- A trigger lever in a drop-out fuse. The taut tail of the fuse link holds it down. When the link melts, it swings away from the tube's mouth, pulls the tail out of the tube and releases the holder's folding joint.
- Datum: its 6 mm pivot pin, joint closed; z along the fuse tube, out of its mouth.
- The pin sits in a toggle with an 18.4 gap.
- Tube mouth: centred at x = −37.5, z = −11, bore 17.5. The tail, 8 thick, comes out there, runs over the lever and ends round a stud that stands along x at z = −4, beyond x = 15.5.
- To be held: a beak on the holder, 17.4 wide, with its face at x = −9 and its top at z = −3. It pulls toward −x with about 50 N, 140 N at worst.
- The tail may be loaded with 44 N at most.
- Torsion spring round the pin: 11 outside, 14.3 long.
- Travel about 70° or more, ending on the toggle: on a flat face 5.5 from the pin's axis, on its +x side, that leans 22.5° from z, toward +x as it rises.
- Must move freely after years outdoors.

The link may hold back only 44 N while the beak pulls with up to 140 N, so the beak's force must go into the pin. I put two teeth 3 mm deep over the beak's face, only 3 to 6 mm from the pin's level. The tail presses some 30 mm out. Link load and release on a weathered joint still need a trial.

The lever is pressed from 1.2 mm stainless sheet, which needs no coating that could clog the pivot. Two ears, 17 mm over all, fit the toggle's gap and leave 14.6 mm between them for the spring. Their 6.4 mm holes run loose on the pin. Between their rounded corners the teeth bear over about 1.9 mm, so 140 N gives 140 / (2 x 1.2 x 1.9) = 31 MPa.

The web carries the tail 9.5 mm above the pin, then bends down 55° toward the tube's mouth. Lips at the tip keep the tail from slipping off sideways. The web's rear edge is a heel that meets the toggle after 73.5°.

The part in OpenSCAD (millimetres):

```openscad
// Flipper.

$fn = 96;
eps = 0.01;

LEAF_BEND = 4.5;
PIVOT_D = 6;
PIVOT_PLAY = 0.4;
FLIPPER_T = 1.2;
FLIPPER_W = 17;
FLIPPER_TOP = 9.5;
FLIPPER_EAR = 5.2;
FLIPPER_HEEL = -3;
FLIPPER_KNEE = -25;
FLIPPER_TIP = 9.5;
FLIPPER_DROP = 55;
GUIDE_L = 6;  // lips that keep the link's tail on the tip
GUIDE_H = 5.5;
CATCH_X = -9;  // the beak pulls on the teeth almost in line with the pin, and so spares the link
CATCH_TOP = -3;
CATCH_DEPTH = 3;

function polar(start, length, angle) = start + length * [cos(angle), sin(angle)];

function arc(centre, radius, start, sweep) =
    let (n = max(1, ceil($fn * abs(sweep) / 360)))
    [for (i = [0:n]) polar(centre, radius, start + sweep * i / n)];

function unit(v) = v / norm(v);

// The points that round the corner p between its neighbours a and b.
function corner(a, p, b, radius) =
    let (
        u = unit(a - p),
        v = unit(b - p),
        half = acos(u * v) / 2,
        centre = p + unit(u + v) * radius / sin(half),
        first = p + u * radius / tan(half) - centre,
        turn = u[0] * v[1] - u[1] * v[0] < 0 ? 1 : -1
    )
    arc(centre, radius, atan2(first[1], first[0]), turn * (180 - 2 * half));

// An outline from corners [x, y] or [x, y, radius].
module rounded(corners) {
    n = len(corners);
    xy = [for (c = corners) [c[0], c[1]]];
    polygon([
        for (i = [0:n - 1])
            each len(corners[i]) == 2
                ? [xy[i]]
                : corner(xy[(i + n - 1) % n], xy[i], xy[(i + 1) % n], corners[i][2])
    ]);
}

TIP = polar([FLIPPER_KNEE, FLIPPER_TOP], FLIPPER_TIP, 180 + FLIPPER_DROP);
TOOTH = [CATCH_X - 0.1, CATCH_TOP - CATCH_DEPTH];
EAR_END = FLIPPER_KNEE + 3.5;
FLIPPER_EAR_OUTLINE = [
    [FLIPPER_HEEL, FLIPPER_TOP - 2 * FLIPPER_T],
    [FLIPPER_HEEL, FLIPPER_EAR, 0.6],
    for (c = [[1, 1], [1, -1], [-1, -1]])
        [c[0] * FLIPPER_EAR, c[1] * FLIPPER_EAR, FLIPPER_EAR - 0.1],
    [-FLIPPER_EAR, 1, 1],
    [TOOTH[0], 1, 1.5],
    [TOOTH[0], TOOTH[1], 0.6],
    [TOOTH[0] - 5, TOOTH[1], 1.5],
    [EAR_END, 3, 2],
    [EAR_END, FLIPPER_TOP - 2 * FLIPPER_T]
];
FLIPPER_WEB = FLIPPER_W - 4 * FLIPPER_T;
GUIDE_OUTLINE = [
    [GUIDE_L, FLIPPER_T],
    [GUIDE_L, GUIDE_H, 2.5],
    [0, GUIDE_H, 2.5],
    [0, FLIPPER_T]
];

// A side plate, drawn in x and z, flush with the flipper's side.
module side_plate() {
    translate([0, FLIPPER_T - FLIPPER_W / 2, 0])
        rotate([90, 0, 0])
            linear_extrude(FLIPPER_T)
                children();
}

// Section of the bend between web and side plate; its ends reach into both.
module bend() {
    polygon(concat(
        arc([0, 0], 2 * FLIPPER_T, 90, 90),
        [[-2 * FLIPPER_T, -eps], [-FLIPPER_T, -eps]],
        arc([0, 0], FLIPPER_T, 180, -90),
        [[eps, FLIPPER_T], [eps, 2 * FLIPPER_T]]
    ));
}

module guide() {  // about the tip
    side_plate() rounded(GUIDE_OUTLINE);
    rotate([90, 0, 90])
        linear_extrude(GUIDE_L)
            translate([-FLIPPER_WEB / 2, FLIPPER_T])
                mirror([0, 1]) bend();
}

module side() {
    side_plate()
        difference() {
            rounded(FLIPPER_EAR_OUTLINE);
            circle(d = PIVOT_D + PIVOT_PLAY);
        }
    translate([EAR_END, 0, 0])
        rotate([90, 0, 90])
            linear_extrude(FLIPPER_HEEL - EAR_END)
                translate([-FLIPPER_WEB / 2, FLIPPER_TOP - 2 * FLIPPER_T])
                    bend();
    translate([TIP[0], 0, TIP[1]])
        rotate([0, -FLIPPER_DROP, 0])
            guide();
}

// A bent strip: its thickness lies below the path from heel to tip.
module strip() {
    rotate([90, 0, 0])
        linear_extrude(FLIPPER_WEB, center = true)
            rounded([
                [FLIPPER_HEEL, FLIPPER_TOP],
                [FLIPPER_KNEE, FLIPPER_TOP, LEAF_BEND],
                TIP,
                polar(TIP, FLIPPER_T, FLIPPER_DROP - 90),
                [FLIPPER_KNEE + FLIPPER_T * tan(FLIPPER_DROP / 2), FLIPPER_TOP - FLIPPER_T, LEAF_BEND - FLIPPER_T],
                [FLIPPER_HEEL, FLIPPER_TOP - FLIPPER_T]
            ]);
}

module flipper() {
    union() {
        side();
        mirror([0, 1, 0]) side();
        strip();
    }
}

flipper();
```
